Four posts hold a connector panel 166.5 mm above a robot's forearm plate, standing 58 and 107 mm in front of the elbow axis on both sides of the arm. Each goes into an M5 thread, 12 mm deep, in the plate and receives an M3 countersunk screw, 10 mm long, through the 3 mm panel; a cover's wall, cables and a socket under the panel leave a radius of 6.6 mm round each post. A cable conduit on the panel, 6 mm behind the elbow axis, pulls sideways with about 30 N in all, and 2,000 posts are used a year in dry indoor air.

The post is a long spacer that has to be screwed down by hand. Hexagon bar gives the spanner flats for nothing: 9.525 mm across flats is a stock size and measures 11 mm over its corners, inside the 13.2 mm allowed. Free-cutting steel suits the thread work, and zinc plating is enough indoors.

The bar is sawn to length. One end gets an M5 stud, 10 mm long, so it doesn't bottom in the 12 mm thread. A relief beside the shoulder lets the hexagon's face seat flat, and that face steadies the post. The other end is tapped M3, 9 mm deep, for the 7 mm of screw that passes the panel.

Stiffness is ample. With 30 N shared by four posts, each fixed at its foot, the panel moves about 0.1 mm. The conduit stands 88.5 mm behind the posts' middle, so a pull across the arm also turns the panel, which then moves up to about 0.4 mm at the conduit. That does the conduit no harm.

The model, in CadQuery:

```python
"""Panel post."""

import math
import cadquery as cq

PLATE_Z = 234
PLATE_H = 40
PANEL_Z = 440.5
PANEL_POST_AF = 9.525
PITCH = {3: 0.5, 4: 0.7, 5: 0.8, 6: 1, 10: 1.5}
DRILL_POINT = 140
PLATE_TOP = PLATE_Z + PLATE_H

POST_L, STUD_D, POST_STUD, STUD_RELIEF = PANEL_Z - PLATE_TOP, 5, 10, (0.6, 1.5)
STUD_CHAMFER = 0.6
SCREW, SCREW_DEPTH = 3, 9

# Threads are drawn at their major diameter.
core = SCREW - PITCH[SCREW]
drilled = SCREW_DEPTH + 3 * PITCH[SCREW]
point = core / 2 / math.tan(math.radians(DRILL_POINT / 2))

stud = (
    cq.Workplane("XZ")
    .polyline([
        (0, -POST_STUD),
        (STUD_D / 2 - STUD_CHAMFER, -POST_STUD),
        (STUD_D / 2, -POST_STUD + STUD_CHAMFER),
        (STUD_D / 2, -sum(STUD_RELIEF)),
        (STUD_D / 2 - STUD_RELIEF[0], -STUD_RELIEF[1]),
        (STUD_D / 2 - STUD_RELIEF[0], 0),
        (0, 0),
    ])
    .close()
    .revolve(360, (0, 0, 0), (0, 1, 0))
)

panel_screw = (
    cq.Workplane("XZ", origin=(0, 0, POST_L))
    .polyline([
        (0, 1),
        (SCREW / 2, 1),
        (SCREW / 2, -SCREW_DEPTH),
        (core / 2, -SCREW_DEPTH),
        (core / 2, -drilled),
        (0, -drilled - point),
    ])
    .close()
    .revolve(360, (0, 0, 0), (0, 1, 0))
)

post = (
    cq.Workplane("XY")
    .polygon(6, PANEL_POST_AF / math.cos(math.pi / 6))
    .extrude(POST_L)
    .union(stud)
    .cut(panel_screw)
)

result = post
```
